A servo motor turns a robot's waist through a spur stage, and this is the gear on the motor's shaft; 400 a year. From the motor's flange face, the shaft is 22 mm across from a 25 mm shoulder at 7 mm to its end at 50 mm, past a 6 mm high pilot, with a 6 mm wide key and an M8 thread in its end, and the mating wheel has 84 teeth of module 2, lies 112 mm away and spans 41 to 61 mm. The gear runs in grease at up to 3,100 rpm with 14.3 N m at peak, in a room 68 mm across and 67 mm deep, and must come out with the motor.

The centre distance leaves 2 × 112 / 2 − 84 = 28 teeth, 60 mm over the tips, which passes the 68 mm room.

The peak load is 14.3 / 0.028 = 510 N. Flank pressure is 475 × √(510 / (20 × 56) × 4/3) ≈ 370 MPa before load factors, against about 700 allowed for 42CrMo4 at 30 HRC. So the gear is hobbed from pre-hardened bar and never quenched. Gas nitriding adds wear resistance without distortion.

The teeth are 22 mm wide and overlap the wheel by 1 mm at each side. They are thinned by 0.1 mm for backlash.

The bore starts at 7 mm, where the hub stops on the shaft's shoulder, 1 mm clear of the pilot. The 40 mm hub leaves 6.2 mm over the keyway. At the end a well, 30 mm across and 11 mm deep, takes a washer and the M8 screw that hold the gear on. The screw's head ends at 64 mm, 3 mm short of the floor.

The model, in CadQuery:

```python
"""Waist pinion."""

import math
import cadquery as cq

LEAD = 0.8  # chamfer of the hub's outer edge
BREAK = 0.4  # broken edge of turned pieces

SHAFT, SHAFT_L, PILOT_H = 22, 50, 6
KEY_WIDTH, KEY_DEPTH = 6, 3.5
KEY_PLAY = 0.3
MODULE = 2
PINION_TEETH = 28
BACKLASH = 0.1
FACE, HUB, WELL, WELL_H = 22, 40, 30, 11
HUB_FILLET, WELL_FILLET = 1, 0.5


def polar(radius, angle):
    return radius * math.cos(math.radians(angle)), radius * math.sin(math.radians(angle))


def half_tooth(teeth, module, radius, backlash):
    """Half the angle that an involute tooth of 20 degrees fills at a radius."""
    pitch, pressure, involute = module * teeth / 2, math.radians(20), lambda a: math.tan(a) - a
    return math.degrees((math.pi * module / 2 - backlash) / (2 * pitch) + involute(pressure) - involute(math.acos(min(1, pitch * math.cos(pressure) / radius))))


def tip_radius(teeth):
    return MODULE * (teeth / 2 + 1)


def cut_teeth(body, teeth, low, face):
    """Spur teeth; the first stands on the x axis."""
    root, tip = MODULE * (teeth / 2 - 1.25), tip_radius(teeth) + 0.2
    radii = (root + 0.3 * MODULE, MODULE * teeth / 2, tip)
    flank = [polar(r, 180 / teeth - half_tooth(teeth, MODULE, r, BACKLASH)) for r in radii]
    other = [(x, -y) for x, y in flank]
    gap = (
        cq.Workplane("XY", origin=(0, 0, low))
        .moveTo(*flank[0])
        .threePointArc(flank[1], flank[2])
        .lineTo(*other[2])
        .threePointArc(other[1], other[0])
        .threePointArc((root, 0), flank[0])
        .close()
        .extrude(face)
        .val()
    )
    gaps = cq.Workplane("XY").polarArray(0, 180 / teeth, 360, teeth).eachpoint(lambda loc: gap.moved(loc), True)
    return body.cut(gaps)


PINION_FROM, PINION_FLOOR_Z = PILOT_H + 1, SHAFT_L + 1
PINION_END = PINION_FLOOR_Z + WELL_H
PINION_TIP = tip_radius(PINION_TEETH)

pinion = (
    cq.Workplane("XZ")
    .moveTo(SHAFT / 2 + BREAK, PINION_FROM)
    .lineTo(HUB / 2 - LEAD, PINION_FROM)
    .lineTo(HUB / 2, PINION_FROM + LEAD)
    .lineTo(HUB / 2, PINION_END - FACE - HUB_FILLET)
    .tangentArcPoint((HUB_FILLET, HUB_FILLET))
    .lineTo(PINION_TIP, PINION_END - FACE)
    .lineTo(PINION_TIP, PINION_END)
    .lineTo(WELL / 2 + BREAK, PINION_END)
    .lineTo(WELL / 2, PINION_END - BREAK)
    .lineTo(WELL / 2, PINION_FLOOR_Z + WELL_FILLET)
    .tangentArcPoint((-WELL_FILLET, -WELL_FILLET))
    .lineTo(SHAFT / 2, PINION_FLOOR_Z)
    .lineTo(SHAFT / 2, PINION_FROM + BREAK)
    .close()
    .revolve(360, (0, 0, 0), (0, 1, 0))
)

# DIN 6885
keyway = cq.Workplane("XY", origin=(0, 0, PINION_FROM)).box(
    SHAFT / 2 - KEY_DEPTH + KEY_WIDTH + KEY_PLAY, KEY_WIDTH, PINION_FLOOR_Z - PINION_FROM, centered=(False, True, False)
)
pinion = pinion.cut(keyway)

result = cut_teeth(pinion, PINION_TEETH, PINION_END - FACE, FACE)
```
